In a small tracked robot, four identical covers close the inner ends of the axle positions, two over drive motors and two over the bosses of idler pins, which makes 400,000 a year. Measured from the frame plate along the axle, the motor's 5 mm rear bearing ends at 9.3 mm and its two terminals, 4 mm either side of the axle, at 11.3 mm; the plate also carries two 4 mm posts with 1.6 mm pilot holes, 7.8 mm above and below the axle, which end at 9.9 mm. The cover must keep the motor in its socket against about 50 N when a wheel is pushed on to the shaft, let two 0.8 mm leads out toward the robot's middle on either hand, and stay within 11.6 mm of the axle and 17 mm of the plate, where it shows from the front.

One shape has to serve four places, so the cover is symmetrical about its horizontal plane. It has two lead notches, 42° above and below that plane, and each motor uses the upper one. It is an ABS cup, moulded in a plain two-plate tool that parts at the rim, 13.5 mm long and 11.3 mm in radius at its end face.

A hollow 4.4 mm post inside reaches exactly to the motor's rear bearing and passes between the terminals. When the wheel is pushed on, the end wall bends between the screws: 50 N x 15.6 / 4 = 195 N·mm over a section 20 x 1.5 mm gives 26 N/mm², which ABS stands for a moment.

The screw seats are sunk 2.2 mm, so the 1.65 mm heads lie below the visible face. Behind them 1.5 mm of wall lands on the frame's posts. The rim stops 0.1 mm short of the plate, so the screws pull on the posts and not on the rim.

The model, in FreeCAD:

```python
"""Barrel. Cap over a motor or an idler's boss, along z from its end face."""

import math
import FreeCAD as App
import Part
from FreeCAD import Vector

THIN = 1.5
DRAFT = 0.6
CLEAR = 2.3
LEAD_IN = 0.3
Z = Vector(0, 0, 1)
SIDES = (1, -1)
PLATE_X = 17.8
BARREL_X, BARREL_R, BARREL_WALL, BARREL_SCREW_R, BARREL_SINK = 4.2, 11.3, 1.3, 7.8, 2.2
BARREL_L = PLATE_X - BARREL_X - 0.1
WIRE_NOTCH, WIRE_NOTCH_ANGLE = 2.6, 42
MOTOR_FACE_X = 33.5
MOTOR_GEARS = 9
MOTOR_CAN = 15


def tan(angle):
    return math.tan(math.radians(angle))


def cone(at, way, d, length, draft=DRAFT):
    """A round boss or hole, d across at its start, that narrows along its way (or widens, with a negative draft)."""
    if draft:
        return Part.makeCone(d / 2, d / 2 - length * tan(draft), length, Vector(*at), way)
    return Part.makeCylinder(d / 2, length, Vector(*at), way)


def rectangle(at, w, h, r=0):
    """A level rectangle, w (along x) by h, centred on a point, with corners of radius r."""
    x, y = w / 2 - r, h / 2 - r
    corners = [(x, y), (-x, y), (-x, -y), (x, -y)]
    centres = [at + Vector(cx, cy, 0) for cx, cy in corners]
    if not r:
        return Part.makePolygon(centres + centres[:1])
    arcs = [Part.makeCircle(r, c, Z, 90 * i, 90 * i + 90) for i, c in enumerate(centres)]
    edges = []
    for i, arc in enumerate(arcs):
        edges += [Part.makeLine(arcs[i - 1].Vertexes[-1].Point, arc.Vertexes[0].Point), arc]
    return Part.Wire(edges)


def pad(at, w, h, length, draft=DRAFT, r=0):
    """A drafted block or pocket, up along z, w (along x) by h at its start."""
    sections = []
    for level in (0, length):
        less = level * tan(draft)
        sections.append(rectangle(Vector(*at) + Z * level, w - 2 * less, h - 2 * less, r - less if r else 0))
    return Part.makeLoft(sections, True, True)


def turned(points):
    """A body of revolution about z through (r, z) points."""
    outline = Part.makePolygon([Vector(x, 0, z) for x, z in points + points[:1]])
    return Part.Face(outline).revolve(Vector(0, 0, 0), Z, 360)


def wire_notches():
    notch = pad((BARREL_R - 1, 0, BARREL_L - WIRE_NOTCH), 5, WIRE_NOTCH, 4, -3)
    return [notch.rotated(Vector(0, 0, 0), Z, s * WIRE_NOTCH_ANGLE) for s in SIDES]


length, r = BARREL_L, BARREL_R - BARREL_WALL
grow = length * tan(DRAFT)
barrel = turned([(0, 0), (BARREL_R - 0.3, 0), (BARREL_R, 0.3), (BARREL_R + grow, length), (r + grow + LEAD_IN, length), (r + grow, length - LEAD_IN), (r, THIN), (0, THIN)])
reach = MOTOR_FACE_X - MOTOR_GEARS - MOTOR_CAN - 1 - BARREL_X
barrel = barrel.fuse(cone((0, 0, THIN), Z, 4.4, reach - THIN)).removeSplitter()  # keeps the motor in its socket
barrel = barrel.cut(cone((0, 0, reach), -Z, 2, reach - THIN, 0))
for s in SIDES:
    boss = pad((0, s * (BARREL_SCREW_R + 1), THIN - 0.1), 6.4, 8.4, BARREL_SINK + 0.1, DRAFT, 2.6)
    boss = boss.common(cone((0, 0, 0), Z, 2 * r + 1, length, 0))
    barrel = barrel.fuse(boss).removeSplitter()
    barrel = barrel.cut(cone((0, s * BARREL_SCREW_R, BARREL_SINK), -Z, 4, BARREL_SINK, -DRAFT))
    barrel = barrel.cut(cone((0, s * BARREL_SCREW_R, 0), Z, CLEAR, BARREL_SINK + THIN, 0))
for notch in wire_notches():
    barrel = barrel.cut(notch)

result = barrel.removeSplitter()
Part.show(result)
```
